This part closes the inner side of a robot's hub motor and turns with the wheel, at up to 136 rpm. Datum: the hub's open end face; "in" is toward the motor, "out" toward the suspension arm.

- Hub: bore 100 mm, 112 mm outside, where the tyre sits, six M3 threads on a 106 mm circle. Outside the face, the tyre's bore is 118 mm for 4 mm; the tyre must not creep off.
- Bearing 17 × 35 × 10, from 3 mm in to 7 mm out. Its outer ring turns with your part and takes up to 165 N.
- Lip seal 17 × 30 × 5, further out than the bearing.
- Magnetic encoder ring, 37 bore, 46 outside, its back 2.5 mm in, true to the axle.
- The windings start 4.5 mm in; the arm's face is 26 mm out.

The wheel runs through wet disinfectant. We build 2,000 a year.

Bearing, seal and hub must share one axis, so the cover is turned from 6061-T6 with its spigot, bearing seat and seal seat cut in one chucking.

The spigot is 99.96 mm across and reaches 3 mm into the hub, which leaves 1.5 mm to the windings. The flange is 118 mm across and 4 mm thick. It overlaps the tyre's seat, so it traps the tyre and ends flush with its side. Six 3.4 mm holes take the M3 screws. They leave at most 1.3 mm of land to the hub's bore, and through a bare metal joint disinfectant would creep past screws and spigot to the windings. So the hub's end face gets a thin coat of neutral-cure silicone, all round each screw hole, before the cover goes on, and the wheel stays dry until it has cured. Whoever opens the motor cleans both faces and coats them afresh.

The bearing seat is bored to 34.98 mm: the outer ring turns with the wheel and would creep in a loose seat. Behind it the bore steps down to 30 mm, which gives the bearing a 2.5 mm shoulder and goes on as the seal's seat. The seal is pressed in from the outer end, where a sharp edge would shave its rubber, which is some 0.2 mm larger than the bore. A lead-in 1 mm long at 20° to the axis opens the bore to 30.7 mm there; the seal sits behind it, 1 mm deep and still 1 mm clear of the bearing. The neck round both is 42 mm across, with 3.5 mm of wall over the bearing. It ends 14 mm out, 12 mm short of the arm. A recess 46.1 mm wide and 0.5 mm deep centres the encoder ring. The part is clear anodised with its fits masked.

The part in OpenSCAD (millimetres):

```openscad
// Hub cover, about the motor's axis. z = 0 is the middle of the tyre: the hub's open end face lies at z = -19, and +z points in, toward the motor.
// Closes the hub and carries the inner bearing, the lip seal and the encoder's ring

$fn = 192;

CLEAR_3 = 3.4;
WHEEL_W = 46;
RIM_D = 118;
HUB_BORE = 100;
HUB_HALF = 19;
HUB_PCD = 106;
INNER_BEARING = [17, 35, 10];
SEAL = [17, 30, 5];
SEAL_LEAD = 1;
LEAD_ANGLE = 20;  // lead-in at the outer end, so that the bore's edge doesn't shave the seal
COVER_FACE = -16;
COVER_END = -33;
COLLAR_Z = [-16, -6];
ENCODER_RING = [37, 46];
ENCODER_SINK = 0.5;
SEAT_FIT = 0.02;

// Outside from the spigot's face to the seal's end, then the bore back again.
module cover_profile() {
    rim = RIM_D / 2;
    spigot = HUB_BORE / 2 - 0.02;
    race = (INNER_BEARING[1] - SEAT_FIT) / 2;
    lip = SEAL[1] / 2;
    shoulder = COLLAR_Z[0] - INNER_BEARING[2];
    outside = [
        [spigot - 0.5, COVER_FACE],
        [spigot, COVER_FACE - 0.5],
        [spigot, -HUB_HALF],
        [rim, -HUB_HALF],
        [rim, 1 - WHEEL_W / 2],
        [rim - 1, -WHEEL_W / 2],
        [21, -WHEEL_W / 2],
        [21, COVER_END + 1],
        [20, COVER_END]
    ];
    pilot = ENCODER_RING[1] / 2 + 0.05;
    sunk = COVER_FACE - ENCODER_SINK;
    inside = [
        [lip + SEAL_LEAD * tan(LEAD_ANGLE), COVER_END],
        [lip, COVER_END + SEAL_LEAD],
        [lip, shoulder],
        [race, shoulder],
        [race, sunk - 0.5],
        [race + 0.5, sunk],
        [pilot, sunk],
        [pilot, COVER_FACE]
    ];
    polygon(concat(outside, inside));
}

module hub_screws(d) {
    for (k = [0:5])
        rotate([0, 0, 60 * k])
            translate([HUB_PCD / 2, 0, -WHEEL_W])
                cylinder(d = d, h = WHEEL_W);
}

module hub_cover() {
    difference() {
        rotate_extrude() cover_profile();
        hub_screws(CLEAR_3);  // silicone between flange and hub seals round each hole
    }
}

hub_cover();
```
